- When a 45 kg reception robot is shoved, this part meets the floor before the robot goes over. Each robot has four, 200 a year.
- It hangs under a 6 mm steel plate whose underside is 38 mm above the floor, on one M5 x 16 screw from above.
- The front pair sits 98 mm ahead of the wheel axle.
- In normal driving it must not touch: 1:12 ramps, and door sills up to 8 mm.
- It passes through a 32 mm hole in a floating plastic cover. The cover may move 8 mm any way, and this part must then stop it.
- Load: 220 N each on the front pair, sliding on polished floors that must not be scratched.

At the foot of a 1:12 ramp the floor rises 98/12 = 8 mm under the front pair, about as much as a sill. I end the skid 15 mm above the floor, which leaves 7 mm to spare. The robot then rocks by about 9 degrees before it is caught.

The cover fixes the diameter: 32 less twice 8 is 16 mm. The length is 38 - 15 = 23 mm.

Acetal slides well and is softer than stone or tile, and it turns cleanly from rod. A 2.5 mm chamfer lets the foot ride over edges and leaves a flat 11 mm across. As the robot lands tilted, the front edge of that flat touches first and will wear to a facet.

The M5 thread is cut straight into the plastic. The screw enters 10 mm, two diameters. The hole is 14 mm deep, so 9 mm of solid acetal stays between it and the floor as it wears.

CAD program (CadQuery, mm):

```python
"""Skid. z = 0 is its top, against the plate's underside; the floor lies at z = -38."""

import cadquery as cq

CHASSIS_Z = 38
SKID_D = 16
SKID_Z = 15


def make_skid():
    height = CHASSIS_Z - SKID_Z
    return (
        cq.Workplane("XY")
        .circle(SKID_D / 2)
        .extrude(-height)
        .faces(">Z")
        .chamfer(0.5)
        .faces("<Z")
        .chamfer(2.5)
        .cut(cq.Workplane("XY").circle(5 / 2).extrude(-14))
    )


result = make_skid()
```
